- Lower half of a toy motor unit's case. Datum: output axis and parting plane; y runs to the rear.
- Output gear: turns in it on a 9.6 mm acetal journal, with up to 30 N of side load when stalled.
- Drum: turns with that gear outside the case, 24 mm across from 6.7 mm below the plane. A 20.6 mm step on it reaches up to 4.9 mm below the plane, and the tips of toy pins in it to 4.1 mm.
- Six 2 mm steel spindles stand in it on a line 83 degrees from x, at 15.1, 26, 36.75, 47.55, 61.55 and 77.95 mm.
- Motor: axis at 69.55 mm on that line, 24 mm across. Its plate rests 4.5 mm below the plane on two screws 29 mm apart.
- Circuit board: 23 x 1.6 mm, upright at y 90.
- Rear cover: its sleeve, 15.8 mm wide and 15 mm high, passes through the rear wall at x 7.7, centred on the plane. The two halves catch its 19.4 mm wide flange inside that wall.
- Toy pins (4.9 mm holes, 8 mm pitch) hold the unit at x -16: y 8 to 32 on the plane and, in some models, y 80 to 96 centred 8 mm below it. Each group takes 8 N.
- The upper half is screwed on from below with four 2.2 mm screws.
- 100,000 a year.

This piece sets most of the gears' centre distances, so their lower seats belong in one moulding that opens one way. ABS shrinks little and suits the 1.2 mm walls, which lean by 1 degree.

The case follows its contents: 6.5 mm deep at the output, 12 along the gears and 20 round the motor. The spindles press into 1.985 mm seats in bosses. Two taller bosses, tied to the barrel by a web, carry the motor's plate.

The acetal journal runs straight in a 9.8 mm bore, 2.5 mm long. At stall it sees 30 / (9.6 x 2.5) = 1.3 MPa, so I need no bearing. Round that bore the outside sinks into a well that leaves room for a drum.

The front lug is split at the parting plane; the rear one is whole and a web joins it to the wall. Both have the toy's 4.9 mm holes with counterbores. The four screws pass 2.7 mm holes and sit in recesses 4.6 mm wide.

CAD program (CadQuery, mm):

```python
"""Lower shell."""

from math import acos, atan2, cos, degrees, hypot, radians, sin, tan
import cadquery as cq

PITCH = 8
BEAM_WIDTH, BEAM_HEIGHT = 7.4, 7.8
HOLE_D, COUNTERBORE_D, COUNTERBORE_DEPTH = 4.9, 6.2, 0.8
POCKET_WIDTH, POCKET_DEPTH, EYE_D = 5.2, 3.1, 7.2
DRAFT, POCKET_DRAFT = 0.6, 1
WALL, SHELL_DRAFT, LEAD_IN = 1.2, 1, 0.3
DRUM_D = 24
DRUM_WELL_D = 21.8
DRUM_FLOOR = (2.8, 3.8)
JOURNAL_D = 9.6
RUNNING_PLAY = 0.2
OUTPUT_WEB = 2.2
NOSE_TOP, GEARBOX_TOP, BARREL_TOP = 6.5, 12, 20  # gearbox and barrel
NECK, NECK_R = (2, 24), 12.5
GEARBOX = [(-12, 16.3), (15, 16.3), (25, 64), (21, 96.5), (-12, 96.5)]
GEARBOX_CORNER, BARREL_R = 3, 19.5
LUG_X, FRONT_LUG, REAR_LUG = -2 * PITCH, range(1, 5), range(10, 13)  # their holes, in pitches behind the drum
GUSSET = [(-9.5, -2.3), (-18.2, 5.1), (-13, 9), (-13, 33), (-9.5, 33)]
MESHES = [(0.9, 20, 13, 15.1), (0.9, 13, 10, 10.9), (0.7, 20, 10, 10.75), (0.6, 27, 9, 10.8), (0.4, 40, 30, 14), (0.4, 30, 10, 8)]
TRAIN_ANGLE = 83
OUTPUT_PLANE = (-2.5, 2.5)
SECOND_PLANE = (-6.2, -3)
FIRST_PLANE = (-8.9, -6.7)
THIRD_HUB = (4, -6.3)
ENCODER_TEETH = 32
DISC_PLANE = (-8.4, -7.5)
SPINDLE_SEAT = 1.985
LONG_SPINDLE, SHORT_SPINDLE, FIRST_SPINDLE_FROM, FINE_SPINDLE_FROM = 20, 12, -12, -15.1
SPINDLE_BOSS_D, IDLER_BOSS_D, GEAR_FLOAT = 4, 5, 0.2
CAN_FROM = -3
PLATE_THICKNESS = 1.5
PLATE_SCREWS = 29
PLATE_SCREW_LENGTH = 9.5
SCREWS = [(-8.6, 19.7), (12.3, 19.7), (18.4, 48.5), (-8.6, 84)]
SCREW_D = 2.2
SCREW_BOSS_D = 4.8
SCREW_HOLE = 2.7
SCREW_PILOT = 1.8
SCREW_SEAT, RECESS_D = 9.8, 4.6
BOARD_X, BOARD_Y, BOARD_WIDTH, BOARD_HEIGHT, BOARD_THICKNESS, BOARD_PLAY = 6.2, 90, 23, 20.6, 1.6, 0.2
SOCKET_X = 7.7
SOCKET_WIDTH = 13.2
COVER_HEIGHT = 15
COVER_PLAY = 0.1
REAR_Y = GEARBOX[-1][1]


def polar(radius, angle):
    return radius * cos(radians(angle)), radius * sin(radians(angle))


def mirrored(points):
    """A half section and its image below the middle plane, as one run."""
    return [*points, *[(r, -z) for r, z in reversed(points) if z]]


def lean(height, draft=DRAFT):
    return height * tan(radians(draft))


SPACINGS = [spacing for *_, spacing in MESHES]
DRUM_AT, IDLER_AT, THIRD_AT, SECOND_AT, FIRST_AT, FIRST_IDLER_AT, ROTOR_AT = [polar(sum(SPACINGS[:n]), TRAIN_ANGLE) for n in range(7)]
FINE_MODULE, _, ROTOR_TEETH, _ = MESHES[-1]
ENCODER_SPACING = FINE_MODULE * (ENCODER_TEETH + ROTOR_TEETH) / 2
ENCODER_AT = polar(sum(SPACINGS) + ENCODER_SPACING, TRAIN_ANGLE)
PLATE_SCREWS_AT = [(ROTOR_AT[0] + x, ROTOR_AT[1] + y) for x, y in [polar(PLATE_SCREWS / 2, TRAIN_ANGLE + turn) for turn in (90, -90)]]
PLATE_FROM = CAN_FROM - PLATE_THICKNESS
# place, lower end and lower face of the wheel
SPINDLES = [(IDLER_AT, -SHORT_SPINDLE / 2, OUTPUT_PLANE[0]),
            (THIRD_AT, -LONG_SPINDLE / 2, THIRD_HUB[1]),
            (SECOND_AT, -LONG_SPINDLE / 2, SECOND_PLANE[0]),
            (FIRST_AT, FIRST_SPINDLE_FROM, FIRST_PLANE[0]),
            (FIRST_IDLER_AT, FINE_SPINDLE_FROM, FIRST_PLANE[0]),
            (ENCODER_AT, FINE_SPINDLE_FROM, DISC_PLANE[0])]
# place, mouth and floor of each seat, from the parting plane
SPINDLE_SEATS = [(at, GEAR_FLOAT - face, -low) for at, low, face in SPINDLES]


def post(at, diameter, tip, foot, draft=DRAFT):
    """A round post or hole that has its diameter at the foot and narrows toward the tip."""
    height = abs(tip - foot)
    return cq.Workplane(obj=cq.Solid.makeCone(
        diameter / 2, diameter / 2 - lean(height, draft), height,
        cq.Vector(*at, foot), cq.Vector(0, 0, 1 if tip > foot else -1)))


def gearbox_outline(inset):
    outline = cq.Wire.makePolygon([cq.Vector(x, y, 0) for x, y in GEARBOX], close=True)
    outline = outline.fillet(GEARBOX_CORNER, outline.Vertices())
    return outline.offset2D(-inset)[0] if inset else outline


def shell_body(inset):
    """Nose, gearbox and motor barrel above the parting plane: the outside, or with an inset the room."""
    flank = degrees(acos((DRUM_D / 2 - NECK_R) / hypot(*NECK)))
    way = degrees(atan2(NECK[1], NECK[0]))
    front = [polar(DRUM_D / 2 - inset, way + a) for a in (flank, 180, -flank)]
    back = [(NECK[0] + x, NECK[1] + y) for x, y in [polar(NECK_R - inset, way + a) for a in (-flank, flank)]]
    nose = (
        cq.Workplane()
        .moveTo(*front[0])
        .threePointArc(front[1], front[2])
        .lineTo(*back[0])
        .lineTo(*back[1])
        .close()
        .extrude(NOSE_TOP - inset, taper=SHELL_DRAFT)
    )
    gearbox = cq.Workplane().add(gearbox_outline(inset)).toPending().extrude(GEARBOX_TOP - inset, taper=SHELL_DRAFT)
    barrel = post(ROTOR_AT, 2 * (BARREL_R - inset), BARREL_TOP - inset, 0, SHELL_DRAFT)
    return nose.union(gearbox).union(barrel)


def lug_outline(lug, z=0):
    return (
        cq.Workplane(origin=(LUG_X, (lug[0] + lug[-1]) * PITCH / 2, z))
        .slot2D((lug[-1] - lug[0]) * PITCH + BEAM_WIDTH, BEAM_WIDTH, 90)
    )


def lug_web():
    """Joins the rear lug to the wall; its outer face leans out, since the core forms it."""
    wall, start = GEARBOX[-1][0], REAR_LUG[0] * PITCH
    return (
        cq.Workplane("XZ", origin=(0, start, 0))
        .polyline([(wall - 0.4, 0), (wall + 1, 0), (wall + 1, PITCH + POCKET_DEPTH), (wall - 0.6, PITCH + POCKET_DEPTH)])
        .close()
        .extrude(-(REAR_Y - GEARBOX_CORNER - start))
    )


def drum_well(wall=0):
    """The well in which a drum half turns, or with a wall the cup round it."""
    floor = DRUM_FLOOR[1] - wall
    return post(DRUM_AT, DRUM_WELL_D + 2 * wall + 2 * lean(NOSE_TOP - floor), floor, NOSE_TOP)


def shell_inside():
    """Bosses, ribs and seats of a shell, with its opening downward."""
    nose_roof, roof, barrel_roof = [top - WALL / 2 for top in (NOSE_TOP, GEARBOX_TOP, BARREL_TOP)]
    (_, idler_face, _), *seats = SPINDLE_SEATS
    inside = post(DRUM_AT, JOURNAL_D + 2 * WALL, OUTPUT_WEB / 2 + GEAR_FLOAT, DRUM_FLOOR[1])
    inside = inside.union(  # runs into the drum's well
        cq.Workplane(origin=(*polar(SPACINGS[0] - 1, TRAIN_ANGLE), nose_roof))
        .slot2D(2 + IDLER_BOSS_D, IDLER_BOSS_D, TRAIN_ANGLE)
        .extrude(idler_face - nose_roof, taper=DRAFT)
    )
    for at in SCREWS:
        inside = inside.union(post(at, SCREW_BOSS_D, 0, roof))
    for at, mouth, floor in seats:
        foot = roof if floor <= GEARBOX_TOP else barrel_roof
        inside = inside.union(post(at, SPINDLE_BOSS_D + 2 * lean(foot - mouth), mouth, foot))
    inside = inside.union(
        cq.Workplane(origin=(BOARD_X, BOARD_Y + BOARD_THICKNESS / 2, roof - 2.8))
        .rarray(BOARD_WIDTH, 1, 2, 1)
        .box(3.2, BOARD_THICKNESS + 3.2, 2.8, centered=(True, True, False))
    )
    for at in SCREWS:
        inside = inside.union(post(at, RECESS_D + 2, SCREW_SEAT - WALL, roof))
    for at in PLATE_SCREWS_AT:
        inside = inside.union(post(at, 2 * SCREW_D + 2 * lean(barrel_roof + PLATE_FROM), -PLATE_FROM, barrel_roof))
    return inside.union(  # a web ties the plate's bosses to the barrel
        cq.Workplane(origin=(*ROTOR_AT, barrel_roof))
        .transformed(rotate=(0, 0, TRAIN_ANGLE))
        .rect(WALL, 2 * BARREL_R - 1.5 * WALL)
        .extrude(roof - barrel_roof, taper=DRAFT)
    )


def board_slot():
    """The slot for the board's edge, which widens toward its mouth."""
    depth, draft = 2, 10
    widening = 2 * lean(depth, draft)
    return (
        cq.Workplane(origin=(BOARD_X, BOARD_Y + BOARD_THICKNESS / 2, (BOARD_HEIGHT + BOARD_PLAY) / 2 - depth))
        .rect(BOARD_WIDTH + BOARD_PLAY + widening, BOARD_THICKNESS + BOARD_PLAY + widening)
        .extrude(depth, taper=draft)
    )


def cover_opening():
    return (
        cq.Workplane(origin=(SOCKET_X, REAR_Y, 0))
        .rect(SOCKET_WIDTH + 2 * WALL + 1, 3 * WALL)
        .extrude(COVER_HEIGHT / 2 + COVER_PLAY, taper=3 * SHELL_DRAFT)
    )


def pin_hole():
    """A pin hole with a counterbore at each end."""
    top, floor = BEAM_HEIGHT / 2, BEAM_HEIGHT / 2 - COUNTERBORE_DEPTH
    half = [(HOLE_D / 2 + lean(floor), floor), (COUNTERBORE_D / 2, floor), (COUNTERBORE_D / 2 + lean(COUNTERBORE_DEPTH, POCKET_DRAFT), top), (0, top)]
    return (
        cq.Workplane("XZ")
        .polyline(mirrored([*half[::-1], (HOLE_D / 2, 0)]))
        .close()
        .revolve(360, (0, 0, 0), (0, 1, 0))
    )


def pocket():
    """The waisted pocket between two holes that lie along y."""
    top = BEAM_HEIGHT / 2
    body = (
        cq.Workplane(origin=(0, 0, top))
        .rect(POCKET_WIDTH, PITCH)
        .extrude(-POCKET_DEPTH, taper=POCKET_DRAFT)
    )
    for y in (-PITCH / 2, PITCH / 2):
        body = body.cut(post((0, y), EYE_D + 2 * lean(POCKET_DEPTH, POCKET_DRAFT), top, top - POCKET_DEPTH, POCKET_DRAFT))
    return body


# outside
part = (
    shell_body(0)
    .union(lug_outline(FRONT_LUG).extrude(BEAM_HEIGHT / 2, taper=DRAFT))
    .union(cq.Workplane().polyline(GUSSET[::-1]).close().extrude(BEAM_HEIGHT / 2, taper=SHELL_DRAFT))
    .union(lug_outline(REAR_LUG, PITCH).extrude(BEAM_HEIGHT / 2, taper=DRAFT))
    .union(lug_outline(REAR_LUG, PITCH).extrude(-BEAM_HEIGHT / 2, taper=DRAFT))
    .union(lug_web())
    .union(post(IDLER_AT, IDLER_BOSS_D, NOSE_TOP + 1, NOSE_TOP - WALL / 2))
    .union(post(FIRST_AT, IDLER_BOSS_D + WALL, WALL - FIRST_SPINDLE_FROM, GEARBOX_TOP - WALL / 2))
)

# inside
shell_room = shell_body(WALL).cut(drum_well(DRUM_FLOOR[1] - DRUM_FLOOR[0]))
part = part.cut(shell_room).union(shell_inside()).cut(drum_well())

# blind holes and slots that open to the inside; the spindles are pressed into the lower shell
for at, mouth, floor in SPINDLE_SEATS:
    part = part.cut(cq.Workplane(origin=(*at, mouth)).circle(SPINDLE_SEAT / 2).extrude(floor - mouth))
    part = part.cut(post(at, SPINDLE_SEAT + 2 * LEAD_IN, mouth + 1.5 * LEAD_IN, mouth, 45))
part = part.cut(board_slot()).cut(cover_opening())
for at in PLATE_SCREWS_AT:
    part = part.cut(post(at, SCREW_PILOT, PLATE_SCREW_LENGTH - CAN_FROM + 1.5, -PLATE_FROM))

# pin holes and pockets of the lugs
hole, top_pocket = pin_hole(), pocket()
bottom_pocket = top_pocket.mirror("XY")
for lug, z, lug_pockets in [(FRONT_LUG, 0, [top_pocket]), (REAR_LUG, PITCH, [top_pocket, bottom_pocket])]:
    for n in lug:
        part = part.cut(hole.translate((LUG_X, n * PITCH, z)))
    for n in lug[:-1]:
        for tool in lug_pockets:
            part = part.cut(tool.translate((LUG_X, (n + 0.5) * PITCH, z)))

part = part.cut(cq.Workplane().circle((JOURNAL_D + RUNNING_PLAY) / 2).extrude(NOSE_TOP))
for at in SCREWS:
    part = part.cut(post(at, SCREW_HOLE, GEARBOX_TOP, 0))
    part = part.cut(post(at, RECESS_D, SCREW_SEAT, GEARBOX_TOP))

result = part.mirror("XY")
```
